- Job: a cross wall inside the long welded steel box that carries a take-out robot's beam. It keeps the box square when the robot's arm twists it.
- Datum: the flat underside of the beam, which closes the box on top. The wall stands 480 mm out from the middle of the robot's foot.
- Two upright side plates, inner faces 224.1 mm apart.
- A sloping bottom plate. Its inner face is 227.2 mm below the datum at 480 mm out and rises 92 mm per metre outward.
- Load: up to 2.1 kNm of twist in the box.
- The frame is heated for stress relief after welding, so air must be able to pass from one compartment to the next.
- 120 a year.

The neighbours set the outline, so what is left to choose is thickness, edges and the way for the air. I use S235 plate, 7.94 mm thick, cut by laser and welded to the two sides.

If the rib passed on the whole twist, the shear flow would be 2.1 × 10⁶ / (2 × 224 × 226) = 21 N/mm, under 3 MPa in this plate. Stress doesn't decide the thickness; 8 mm simply gives a sound fillet weld.

The plate is a plain rectangle, 224.1 × 226.5 mm. The floor slopes, so the square-cut lower edge touches it on the outer side and stands 0.7 mm off on the inner side. That is small enough to save bevelling the edge. A 60 mm hole in the middle lets hot air through and leaves over 80 mm of plate on every side.

The model, in build123d:

```python
"""Inner rib."""

import math
from build123d import *

PED_T, PED_W, PED_H, PED_HALF, PED_TIP = 7.94, 240, 415, 320, 1912
KNEE_Z = 165
TIP_Z = 312
PED_INSIDE = PED_W - 2 * PED_T
RIBS_X, RIB_HOLE = (480, 950, 1420), 60


def rib_height(x):
    slope = (TIP_Z - KNEE_Z) / (PED_TIP - PED_HALF)
    return PED_H - KNEE_Z - (x + PED_T - PED_HALF) * slope - PED_T * math.hypot(1, slope)


height = rib_height(RIBS_X[0])

with BuildPart() as plate:
    with BuildSketch(Plane.YZ):
        with Locations((0, -height / 2)):
            Rectangle(PED_INSIDE, height)
            Circle(RIB_HOLE / 2, mode=Mode.SUBTRACT)  # vents the closed box
    extrude(amount=PED_T)

result = plate.part
```
